On top of a robot's mast sits a small overview camera, and this neck joins the two. The mast is a tube of 22 mm with a 19 mm bore and two M3 clearance holes on one side, 12 and 26 mm below its top. The camera's box weighs 0.15 kg and is 52 mm high; it has a socket in its underside, 12 mm wide and 11 mm deep, with an M4 set screw 5 mm up. A 2.2 mm lead runs from the mast into the box. Tumbles bring 10 g, and rain runs down the outside. We need 100 a year.

The neck is a stepped pin, turned from 7075 bar and anodised gold. Its lower plug is 18.7 mm thick, which slides into the tube with 0.3 mm to spare, and 32 mm long, so that both M3 threads lie well inside. A 22 mm collar rests on the tube's end and covers the joint. It is flush with the tube and sheds no water past the seam, so it is bedded in sealant to keep the rain out.

Above it an 18 mm neck leads to a pin of 11.96 mm, 10 mm long, which stops 1 mm short of the socket's floor, so the box sits on the neck's shoulder. The set screw lets the camera be turned to its heading and clamped. A 5.5 mm bore passes the lead. At 10 g the box pushes with 15 N, 26 mm above the shoulder; over the pin's 160 mm³ that is under 3 MPa.

CAD program (build123d, mm):

```python
"""Mast head. The gold neck between the mast and its camera."""

import math
from build123d import *

LEAD_IN = 0.4
PLAY = 0.04
MAST_D = 22
MAST_WALL = 1.5
MAST_HEAD_H, MAST_HEAD_W, MAST_PLUG, MAST_PIN, MAST_SCREWS = 23, 18, 32, 12, (12, 26)
CUT = Mode.SUBTRACT


def face_of(edges):
    face = Face(Wire(edges))
    return face if face.normal_at().Z > 0 else -face


def outline(*corners, bevel=False):
    """A closed sketch through corners (x, y) or (x, y, radius); with bevel the third size is a chamfer."""
    points, bends = [Vector(c[:2]) for c in corners], []
    for k, corner in enumerate(corners):
        here, size = points[k], corner[2] if len(corner) > 2 else 0
        back, on = (points[k - 1] - here).normalized(), (points[(k + 1) % len(points)] - here).normalized()
        half = math.radians(back.get_angle(on)) / 2
        run = size if bevel else size / math.tan(half)
        crown = here + (back + on).normalized() * (size / math.sin(half) - size) if size and not bevel else None
        bends.append((here + back * run, crown, here + on * run))
    edges = []
    for (start, crown, end), following in zip(bends, bends[1:] + bends[:1]):
        if (end - start).length > 1e-6:
            edges.append(Edge.make_line(start, end) if crown is None else Edge.make_three_point_arc(start, crown, end))
        if (following[0] - end).length > 1e-6:
            edges.append(Edge.make_line(end, following[0]))
    return face_of(edges)


def half_section(*corners):
    """Half the section of a turned piece, through corners (diameter, z) or (diameter, z, chamfer)."""
    return Plane.XZ * outline(*[(c[0] / 2, *c[1:]) for c in corners], bevel=True)


def on_face(face, level, spots=((0, 0),)):
    """Places on the face that looks along "+x" ... "-z" and lies at level, z outward; spots give the other two coordinates in the order x, y, z."""
    axis = "xyz".index(face[1])
    normal = [(1 if face[0] == "+" else -1) * (k == axis) for k in range(3)]
    return [Plane((*spot[:axis], level, *spot[axis:]), (0, 1, 0) if axis == 0 else (1, 0, 0), normal).location for spot in spots]


def bore(places, *steps):
    """A stepped hole at each place, through (diameter, depth) from the mouth down."""
    tool = Solid.revolve(half_section((0, 0), *[(d, -depth) for d, depth in steps], (0, -steps[-1][1])), 360, Axis.Z)
    with Locations(*places):
        add(tool, mode=CUT)


def drilled(places, d, depth):
    bore(places, (d, 0), (d, depth))


def tapped(places, size, depth):
    drilled(places, size, depth)


plug = MAST_D - 2 * MAST_WALL - 0.3
with BuildPart() as head:
    revolve(half_section((5.5, -MAST_PLUG), (plug, -MAST_PLUG, 0.8), (plug, 0), (MAST_D, 0), (MAST_D, 3, 0.8), (MAST_HEAD_W, 3), (MAST_HEAD_W, MAST_HEAD_H),
                         (MAST_PIN - PLAY, MAST_HEAD_H), (MAST_PIN - PLAY, MAST_HEAD_H + 10, LEAD_IN), (5.5, MAST_HEAD_H + 10)), Axis.Z)
    tapped(on_face("+x", plug / 2, [(0, -z) for z in MAST_SCREWS]), 3, plug / 2)

result = head.part
```
